Middle piece of a robot's forearm, which steps up on its way from elbow to wrist.

- It joins two level rectangular tubes, 120 mm wide and 100 high outside. The outer one lies 147 mm higher.
- The step rises at 35°.
- Seams are welded all round and ground flush.
- Four lines of up to 8 mm run through it.
- At its lower end it carries 740 N m of vertical bending. An emergency stop adds up to 1,030 N m sideways.
- Mass counts, since the arm swings at up to 95°/s.
- 60 a year.

A rectangular tube of the neighbours' outside size continues their faces, so the seams can be ground flush and the lines pass inside. I saw it from 120 × 100 × 5 S235.

With the tube's rounded corners counted, vertical bending gives 740,000 / 63,300 = 11.7 MPa and the emergency stop 1,030,000 / 69,900 = 14.7 MPa. That is under 27 MPa at a corner, low enough for welded seams that are loaded at every swing. The 5 mm wall also leaves sound metal after grinding. The piece weighs about 4 kg.

Each joint turns by 35°, so each end is cut at half of that, 17.5°. Then both tubes show the same section at the seam and the edges meet. The two cuts are parallel. Along the middle line the length is 147 / sin 35° = 256 mm.

CAD program (build123d, mm):

```python
"""Forearm crank, drawn lying level: x runs along its middle line from the lower end, z across its height. In the arm it rises at 35 degrees."""

import math
from build123d import *

TUBE_W, TUBE_H, TUBE_WALL = 120, 100, 5
CRANK_RISE = 147
CRANK_ANGLE = 35
CRANK_L = CRANK_RISE / math.sin(math.radians(CRANK_ANGLE))


def outline(plane, corners):
    with BuildSketch(plane) as sketch:
        with BuildLine():
            Polyline(corners, close=True)
        make_face()
    return sketch.sketch


width = TUBE_W
height = TUBE_H
wall = TUBE_WALL
start = 0
end = CRANK_L
start_slant = CRANK_ANGLE / 2
end_slant = CRANK_ANGLE / 2
mitre_in = Plane.XZ

with BuildPart() as tube:
    with BuildSketch(Plane.YZ.offset(start - width)):
        RectangleRounded(width, height, 2 * wall)
        RectangleRounded(width - 2 * wall, height - 2 * wall, wall, mode=Mode.SUBTRACT)
    extrude(amount=end - start + 2 * width)
    a, b = (0.7 * width * math.tan(math.radians(slant)) for slant in (start_slant, end_slant))
    extrude(outline(mitre_in, [(start - a, -0.7 * width), (end - b, -0.7 * width), (end + b, 0.7 * width), (start + a, 0.7 * width)]), width, both=True, mode=Mode.INTERSECT)

result = tube.part
```
